- Lies under the heads of two M4 cap screws that hold a plastic gripper finger on its jaw plate.
- The screws are 15 mm apart; their heads measure 7 mm.
- It lies at the bottom of a slot in the finger, 8.4 mm wide and 23.6 mm long, with 4 mm corner radii. The slot is open to the front.
- Behind it, each screw passes through a steel sleeve, 6 mm outside, level with the plastic.
- When the gripper squeezes hardest, the finger pushes forward against this part with about 0.9 kN in all.
- 600 a year, in dusty indoor air.

Single washers would leave the plastic between the screws unheld, so one strip bridges both. It clamps on the steel sleeves, and the finger's push spreads over its whole length.

It is 8 × 23 mm, which drops into the slot with 0.2 to 0.3 mm of play a side, and its ends are rounded to follow the slot. The two holes are 4.5 mm.

Thickness is the one real choice. The plastic pushes only beside the sleeves, which stand in 6.2 mm holes, so the strip bears on about 111 mm² of it. That makes 900 / 111 = 8.1 MPa, or 65 N/mm on a strip 8 mm wide. Between the heads 8 mm is free, so the bending moment is 65 × 8² / 8 = 520 Nmm. At 2 mm thick the stress is about 98 MPa, and even the softest DC01 yields only at 140 MPa; at 1 mm it would be four times that, and soft steel would bend.

DC01 sheet is laser-cut flat. Tumbling takes off the edges that would cut the plastic, and blackening slows rust.

CAD program (build123d, mm):

```python
"""Finger strip. Clamped on both sleeves, it holds the plastic round and between them. Its back lies on x = 0, and x points to the front"""

from build123d import *

FINGER_SCREW_Z = (3, 18)
STRIP_W = 8
STRIP_T = 2
CLEAR = {2.5: 2.9, 3: 3.4, 4: 4.5, 5: 5.5, 6: 6.6, 8: 9, 10: 11, 12: 13.5}
CUT = Mode.SUBTRACT
X, Y, Z = Vector(1, 0, 0), Vector(0, 1, 0), Vector(0, 0, 1)


def facing(way, at):
    """The plane at that x, y or z which looks along way; spots on it are (y, z), (x, z) or (x, y)."""
    axis = "xyz".index(way[1])
    normal = (X, Y, Z)[axis] * (1 if way[0] == "+" else -1)
    plane = Plane((X, Y, Z)[axis] * at, x_dir=Y if axis == 0 else X, z_dir=normal)
    plane.hand = round(plane.y_dir.dot(Y if axis == 2 else Z))
    return plane


def places(plane, spots):
    return [plane.location * Pos(u, v * getattr(plane, "hand", 1)) for u, v in spots]


def outline(*points):
    """A closed outline; a third number rounds that corner."""
    with BuildSketch() as sketch:
        Polygon(*[p[:2] for p in points], align=None)
        for radius in {p[2] for p in points if len(p) > 2}:
            fillet([sketch.vertices().sort_by_distance((*p[:2], 0))[0] for p in points if p[2:] == (radius,)], radius)
    return sketch.sketch


def oblong(u0, u1, v0, v1, radius=None):
    return outline(*[(u, v, radius) if radius else (u, v) for u, v in ((u0, v0), (u1, v0), (u1, v1), (u0, v1))])


def pad(sketch, axis, start, end, mode=Mode.ADD):
    """Extrudes a sketch drawn in (y, z), (x, z) or (x, y) along that axis."""
    plane, way = {"x": (Plane.YZ, X), "y": (Plane.XZ, Y), "z": (Plane.XY, Z)}[axis]
    extrude((plane * sketch).moved(Pos(way * min(start, end))), amount=abs(end - start), dir=way, mode=mode)


def holes(plane, spots, d, depth):
    with Locations(*places(plane, spots)):
        Cylinder(d / 2, depth, align=(Align.CENTER, Align.CENTER, Align.MAX), mode=CUT)


FINGER_SCREWS = [(0, z) for z in FINGER_SCREW_Z]

low, high = FINGER_SCREW_Z
with BuildPart() as strip:
    pad(oblong(-STRIP_W / 2, STRIP_W / 2, low - STRIP_W / 2, high + STRIP_W / 2, STRIP_W / 2 - 0.1), "x", 0, STRIP_T)
    holes(facing("+x", STRIP_T), FINGER_SCREWS, CLEAR[4], STRIP_T)

result = strip.part
```
